In a small drone, a soft battery pack of 42 x 25 x 8 mm slides in through a rear doorway, and this part must guide it over a rib 0.6 mm high on the bay's floor, press it down behind that rib through two glued foam strips (24 x 5 x 2 mm, to be squeezed by a quarter) and keep it off the circuit board above. Take as datum the bay's floor, midway between two screw posts that stand 17.3 mm to each side and 4.4 mm high, for 1.4 mm screws. The pack reaches from 23.3 mm ahead of that line to 18.7 behind; the board's underside is 11.8 mm up, with a notch 17.2 mm wide that is open from 7.9 mm behind the line to the rear. Through the notch goes a mated plug pair, 10.2 x 5.2 mm in section, pushed in from the doorway after the pack, and the board's stiff supply lead needs an anchor beside it. 100,000 a year.

It is a hood over the whole pack, moulded in ABS with 1.1 mm walls. The bay inside is 26 mm wide and 9.5 high. The 1.5 mm over the pack squeezes the 2 mm foam by a quarter, and leaves room for a cell that swells by a tenth. While the pack rides over the rib, at least 9.5 - 8 - 0.6 = 0.9 mm is left, which squeezes the foam by 55% at most. A pack swollen to 8.8 mm may leave only 0.1 mm there and stick on its way out; this is still to be tried with a dummy of that height, and if it sticks, the foam must be softer. The roof's top is 10.6 mm above the floor, 1.2 mm under the board.

The plug pair needs a way up, so the rear of the roof becomes a chute, 10.6 mm wide and sloping at 25 degrees, with 4 mm cheeks. It passes through the board's notch. A post beside it takes a tie for the supply lead, so a tug on the plug does not reach the solder joints.

A flared mouth leads the pack in. Two ears, 1 mm thick, lie on the screw posts. The roof has two windows, and the side walls have low arches on both sides of the ears. The chute is cored from below to keep its walls thin.

CAD program (build123d, mm):

```python
"""Battery cradle. A hood along the whole cell, with two windows in its roof, that keeps it from the board. Its chute leads the plug pair in from the doorway, and the supply lead is tied to its post.

The origin lies 26.6 mm above the bay's floor and 6.3 mm ahead of the line between the screw posts; x points to the rear, z up."""

import math
from build123d import *

WALL = 0.9
CRADLE_WALL = 1.1
DRAFT, BORE_DRAFT = 1, 0.75
SMALL_CLEAR_D = 1.6
BELLY_Z = -27.5
BAY_Z = BELLY_Z + WALL
BATTERY_L = 42
BATTERY_X = 4
BATTERY_END = BATTERY_X + BATTERY_L / 2
BAY_W, BAY_H = 26, 9.5  # leaves room for a cell that has swollen by a tenth
ROOF_Z = BAY_Z + BAY_H
CHUTE_X, CHUTE_W, CHUTE_SLOPE, CHEEK_H = 15, 10.6, 25, 4  # takes the mated XT30 pair, 10.2 x 5.2
CHUTE = Plane(Pos(BATTERY_END, 0, ROOF_Z) * Rot(0, CHUTE_SLOPE, 0))
TIE_POST_L, TIE_POST_T, TIE_Z = 4, 1.5, -2.5
CRADLE_SCREWS, CRADLE_EAR_Z = [(6.3, 17.3), (6.3, -17.3)], -22.2


def tan(angle):
    return math.tan(math.radians(angle))


def rib(xs, ys, root, tip, draft=BORE_DRAFT):
    """A drafted wall along z that spans xs and ys at its tip."""
    grow = 2 * abs(tip - root) * tan(draft)
    return Solid.make_loft([Wire.make_rect(abs(xs[1] - xs[0]) + g, abs(ys[1] - ys[0]) + g, Plane((sum(xs) / 2, sum(ys) / 2, z)))
                            for z, g in ((root, grow), (tip, 0))], ruled=True)


def cradle_form(inset, rear=BATTERY_END - 0.2, foot=BAY_Z):
    half = BAY_W / 2 + CRADLE_WALL - inset
    return rib((BATTERY_X - BATTERY_L / 2 - 0.5 - CRADLE_WALL + inset, rear), (-half, half), foot, ROOF_Z + CRADLE_WALL - inset, DRAFT)


def chute_form(inset, foot, top):
    """A wedge on the cradle's roof, which ends so far over the chute's floor."""
    half = CHUTE_W / 2 + CRADLE_WALL - inset
    return rib((CHUTE_X + inset, BATTERY_END - 0.6), (-half, half), foot, ROOF_Z + 10, BORE_DRAFT).split(CHUTE.offset(top), Keep.BOTTOM)


def cradle_mouth():
    """The lead-in for the cell on the roof and both walls."""
    return Solid.make_loft([Wire.make_rect(BAY_W - 0.2 + 2.6 * flare, 2 * (BAY_H - 0.1 + flare), Plane((BATTERY_END + x, 0, BAY_Z), (0, 1, 0), (1, 0, 0)))
                            for x, flare in ((-1.5, 0), (0.1, 0.55))], ruled=True)


def cradle_arches():
    return [rib(xs, (-BAY_W, BAY_W), BAY_Z - 1, CRADLE_EAR_Z, 5) for xs in ((-15, 2), (10.5, 21))]


with BuildPart() as cradle:
    add([cradle_form(0), chute_form(0, ROOF_Z + WALL / 2, CHEEK_H)])
    add(rib((CHUTE_X + 0.3, CHUTE_X + 0.3 + TIE_POST_L), (-CHUTE_W / 2 - 0.3, -CHUTE_W / 2 - 0.3 - TIE_POST_T), ROOF_Z + WALL / 2, TIE_Z + 3.5, 0.6))
    with BuildSketch(Plane.XY.offset(CRADLE_EAR_Z)):
        SlotCenterPoint((CRADLE_SCREWS[0][0], 0), CRADLE_SCREWS[0], 4.4)
        with Locations(*CRADLE_SCREWS):
            Circle(SMALL_CLEAR_D / 2, mode=Mode.SUBTRACT)
    extrude(amount=1)
    channel = rib((CHUTE_X - 1, BATTERY_END + 1), (-CHUTE_W / 2, CHUTE_W / 2), TIE_Z, ROOF_Z - 1, 0.6)
    toe = channel.split(Plane.YZ.offset(BATTERY_END - 1.4))
    add([cradle_form(CRADLE_WALL, BATTERY_END + 1, BAY_Z - 1), cradle_mouth(), chute_form(CRADLE_WALL, ROOF_Z - 1, -CRADLE_WALL), channel.split(CHUTE), toe], mode=Mode.SUBTRACT)
    with BuildSketch(Plane((-1.5, 0, ROOF_Z))):
        with GridLocations(15.5, 0, 2, 1):
            RectangleRounded(13.5, 10.5, 1.5)
    extrude(amount=2, both=True, mode=Mode.SUBTRACT)
    add(cradle_arches(), mode=Mode.SUBTRACT)

result = cradle.part
```
